- 120 a year, two per machine.
- Keeps a 15 kg battery from sliding along the tray of a site robot; one at each end of the battery.
- Battery: 190 mm long, 300 wide, bottom edges rounded 4 mm. It rests on foam 3.5 mm above the tray and is lowered in from above.
- Tray: 3 mm aluminium sheet, reached from below before it goes into the machine. Its edge is 15 mm beyond the battery's end face.
- Load: 3 g in a collision, 440 N against one stop.
- Dry, inside the covers.

A length of 6061 flat bar does this; there is nothing to gain from bending or milling a shape.

The battery's flat face only begins 3.5 + 4 = 7.5 mm above the tray, so a 20 mm high bar gives 12.5 mm of contact. At 12 mm thick, with 1 mm of play for lowering the battery in, it ends 2 mm inside the tray's edge. It is 200 mm long, so it bears on two thirds of the battery's width.

Two M4 threads, 160 mm apart, are tapped from below, which keeps the top clear of screw heads. The push acts about 14 mm up and the bar tips over its edge 6 mm from the screws: 440 × 14 / 6 = 1.03 kN, or 0.5 kN per screw. The threads are blind, 10.5 mm deep, for 9 mm of screw.

The part in FreeCAD (millimetres):

```python
"""Battery stop."""

import math
import FreeCAD as App
import Part
from FreeCAD import Vector

STOP = (12, 200, 20)
STOP_SCREW_Y = 80

# M4 blind taps, from below
d, depth = 4, 10.5
drill_d, drill_depth = 3.3, 11.8
r, core = d / 2, drill_d / 2
tip = drill_depth + core * math.tan(math.radians(31))

section = [(0, -0.2), (r, -0.2), (r, depth), (core, depth), (core, drill_depth), (0, tip), (0, -0.2)]
profile = Part.Face(Part.makePolygon([Vector(x, 0, z) for x, z in section]))
bit = profile.revolve(Vector(0, 0, 0), Vector(0, 0, 1), 360)
stop_taps = [bit.translated(Vector(0, y, 0)) for y in (-STOP_SCREW_Y, STOP_SCREW_Y)]

stop = Part.makeBox(*STOP, Vector(-STOP[0] / 2, -STOP[1] / 2, 0))
for tap in stop_taps:
    stop = stop.cut(tap)

result = stop
Part.show(result)
```
